A floor stand carries a robot arm of about 250 kg. Four identical uprights join its foot pads to its top plate. Datum: the stand's centre at floor level, x along the long side.

- Centre of the upright at x 268, y 218; the other three are mirrored.
- It stands on the pad's top at z 15 and ends under the top plate at z 540.
- The pad reaches 37 mm outward from the upright's centre. Stay within it.
- Rails 60 mm square end on its two inward faces, at x 238 and y 188, centred at z 45 and z 510.
- Load along it: 20 kN, up or down, in a hard stop.
- Load across it, when the arm runs into its stop: 2.4 kN along x and 3.0 kN along y together.
- Indoors, with dust and splash.
- 1,200 a year.

The sideways load governs, and it comes from both directions at once, so I want a closed section that is equally strong in x and y. Square tube, 60 x 4 mm in S235, gives that from stock, and its faces take the rails with plain square ends. They are flat over 44 mm only, so the side walls of a 60 mm rail stand over the rounded corners, 1 mm clear at the inside of the wall and 8 mm at the outside. The seam on the stand's outside is filled as a groove weld. On the inside the two rails touch edge to edge at x 238, y 188 and close the gap, so a fillet in the angle between them joins rail to rail. The seams across the flat are fillets.

The free length between the rails is 405 mm. Held at both ends, the leg sees (2.4 + 3.0) kN x 202 mm = 1.09 kN m at its corner. The section modulus is 14.5 cm³, so the stress is 75 MPa. The 20 kN along it would add 20,000 / 855 = 23 MPa. Together that is under half of the 235 MPa yield, which leaves room for the welds.

Sixty millimetres also matches the rails and stays 7 mm inside the pad's edge, which leaves a ledge for a fillet weld. The piece is one square saw cut at each end, 525 mm apart, with no holes.

The part in build123d (millimetres):

```python
"""Stand leg. The origin is the centre of its lower end, which stands at x 268, y 218, z 15 from the stand's datum; z is up."""

import math
from typing import NamedTuple
from build123d import *

class Side(NamedTuple):
    """A side of a piece: u and v lie in it, levels count along w, and it looks toward way * w."""

    u: Vector
    v: Vector
    w: Vector
    way: int = 1
    origin: Vector = Vector()

    @property
    def out(self):
        return self.w * self.way

    @property
    def back(self):
        return self._replace(way=-self.way)

    def point(self, u, v, level):
        return self.origin + self.u * u + self.v * v + self.w * level

    def plane(self, level, u=0, v=0):
        return Plane(self.point(u, v, level), x_dir=self.u, z_dir=self.out)


EX, EY, EZ = Vector(1, 0, 0), Vector(0, 1, 0), Vector(0, 0, 1)
TOP = Side(EX, EY, EZ)


def rect(u0, u1, v0, v1, r=0):
    """An outline is a list of corners (u, v, radius)."""
    return [(u0, v0, r), (u1, v0, r), (u1, v1, r), (u0, v1, r)]


def square(half, r, u=0, v=0):
    return rect(u - half, u + half, v - half, v + half, r)


class Disc(NamedTuple):
    d: float
    u: float = 0
    v: float = 0


class Slot(NamedTuple):
    """A slot along u."""

    d: float
    travel: float
    u: float = 0
    v: float = 0


STAND_HEIGHT = 560
STAND_PLATE_T = 20
TUBE, TUBE_WALL, TUBE_R = 60, 4, 8
PAD_T = 15
LEG_LENGTH = STAND_HEIGHT - STAND_PLATE_T - PAD_T


def rim(side, level, shape):
    """The wire of a disc, a slot or an outline."""
    if isinstance(shape, Disc):
        return Wire.make_circle(shape.d / 2, side.plane(level, shape.u, shape.v))
    if isinstance(shape, Slot):
        r, a = shape.d / 2, shape.travel / 2
        p = [side.point(shape.u + u, shape.v + v, level) for u, v in ((-a, -r), (a, -r), (a + r, 0), (a, r), (-a, r), (-a - r, 0))]
        return Wire([Edge.make_line(*p[:2]), Edge.make_three_point_arc(*p[1:4]), Edge.make_line(*p[3:5]), Edge.make_three_point_arc(p[4], p[5], p[0])])
    corners, bends = [side.point(u, v, level) for u, v, _ in shape], []
    for k, (corner, (_, _, r)) in enumerate(zip(corners, shape)):
        a, b = ((other - corner).normalized() for other in (corners[k - 1], corners[(k + 1) % len(corners)]))
        half = math.radians(a.get_angle(b)) / 2
        leg = r / math.tan(half)
        bends.append((corner + a * leg, corner + (a + b).normalized() * (r / math.sin(half) - r) if r else None, corner + b * leg))
    edges = []
    for (start, middle, end), following in zip(bends, bends[1:] + bends[:1]):
        edges += [Edge.make_three_point_arc(start, middle, end)] if middle is not None else []
        edges.append(Edge.make_line(end, following[0]))
    return Wire(edges)


def sketch(side, level, shape, *holes):
    return Face(rim(side, level, shape), [rim(side, level, hole) for hole in holes])


def boss(side, start, end, shape, *holes, mode=Mode.ADD):
    """Extrudes a sketch from one level to another."""
    return extrude(sketch(side, start, shape, *holes), amount=abs(end - start), dir=side.w * math.copysign(1, end - start), mode=mode)


length = LEG_LENGTH

with BuildPart() as tube:
    boss(TOP, 0, length, square(TUBE / 2, TUBE_R), square(TUBE / 2 - TUBE_WALL, TUBE_R - TUBE_WALL))

result = tube.part
```
